This is the first length of the cooling coil round a chest freezer's aluminium liner. Refrigerant enters it from a capillary, and it takes heat from the liner by touch.

Datum is the liner's centre in plan, with heights from the cabinet's underside; x is right, y is back. The liner measures 763.8 × 429.8 mm outside, with 24.4 mm corner radii. Its right wall ends at a height of 260 mm.

The capillary's joint is at (398, 0, 380), and your tube leaves it toward the back. The next length, 8 mm tube climbing 50 mm a turn, starts at x = 0 behind the back wall, at a height of 381 mm, heading right. The joint there is a ring 12 mm across and 30 mm long.

Everything ends up in foam, beyond repair. Our bender feeds 6 m at most. 100,000 a year.

Aluminium 3003 tube, 8 × 0.8 mm, matches the liner, so the two don't corrode each other where they touch. It is machine bent in one piece, under 4.5 m long, so the feed limit is no trouble and there is no extra joint in the foam.

The coil starts at 300 mm, clear of the right wall's lower edge, and climbs 50 mm a turn to meet the next length after about one and five-eighths turns. Bends of 28 mm radius on the centreline follow the liner's corners to within 0.2 mm.

From the capillary the tube must drop 80 mm to the start and cross its own next turn on the way. It does so 12 mm further out, which leaves 4 mm between the tubes, then slants in to the wall. At the back it steps out by 2.2 mm, so that the 12 mm ring clears the liner.

The part in CadQuery (millimetres):

```python
"""Evaporator inlet."""

import math

import cadquery as cq

SHEET = 0.4
LINER_W = 763
LINER_D = 429
EVAPORATOR = (8, 0.8, 28)
COIL_RISE = 50
JOINT_TURNS = (1, 3, 5)
JOGGLE = 30
RING_T = 2
INLET = (398, 0, 380)


def coil(x, front, back, z, turns, off):
    """A tube that winds up round four walls, from the front right corner; at the back it steps off the wall for each connector."""
    path = []
    for turn in range(turns):
        joggle = [(n * JOGGLE, back + off * (abs(n) == 1), 2.5 + n * JOGGLE / (2 * x)) for n in (-3, -1, 1, 3) if turn in JOINT_TURNS]
        corners = [(x, -front, 0), (-x, -front, 1), (-x, back, 2), *joggle, (x, back, 3)]
        path += [(px, py, z + (turn + quarter / 4) * COIL_RISE) for px, py, quarter in corners]
    return path


cold_x, cold_y = [side / 2 + SHEET + EVAPORATOR[0] / 2 for side in (LINER_W, LINER_D)]
cold = coil(cold_x, cold_y, cold_y, z=300, turns=8, off=RING_T + 0.2)
cold_low = cold[0][2]
EVAPORATOR_PATH = [INLET, (INLET[0], 70, INLET[2]), (INLET[0], 70, cold_low), (cold_x, -30, cold_low), *cold]


def inlet_length(path):
    """The coil's inlet, up to the cut in the middle of its first joggle."""
    i = next(n for n, point in enumerate(path) if point[0] == JOGGLE)
    a = (cq.Vector(*path[i - 1]) + cq.Vector(*path[i])) / 2
    return [*path[:i], a.toTuple()]


def bent_wire(path, bend):
    """Straight runs joined by tangent arcs of one bend radius."""
    points = [cq.Vector(*point) for point in path]
    edges = []
    start = points[0]
    for before, corner, after in zip(points, points[1:], points[2:]):
        u = (corner - before).normalized()
        v = (after - corner).normalized()
        setback = bend * math.tan(u.getAngle(v) / 2)
        arc_start, arc_end = corner - u * setback, corner + v * setback
        edges.append(cq.Edge.makeLine(start, arc_start))
        edges.append(cq.Edge.makeTangentArc(arc_start, u, arc_end))
        start = arc_end
    edges.append(cq.Edge.makeLine(start, points[-1]))
    return cq.Wire.assembleEdges(edges)


def tube(path, d, wall, bend):
    direction = cq.Vector(*path[1]) - cq.Vector(*path[0])
    return (
        cq.Workplane(cq.Plane(origin=path[0], normal=direction))
        .circle(d / 2)
        .circle(d / 2 - wall)
        .sweep(bent_wire(path, bend))
    )


result = tube(inlet_length(EVAPORATOR_PATH), *EVAPORATOR)
```
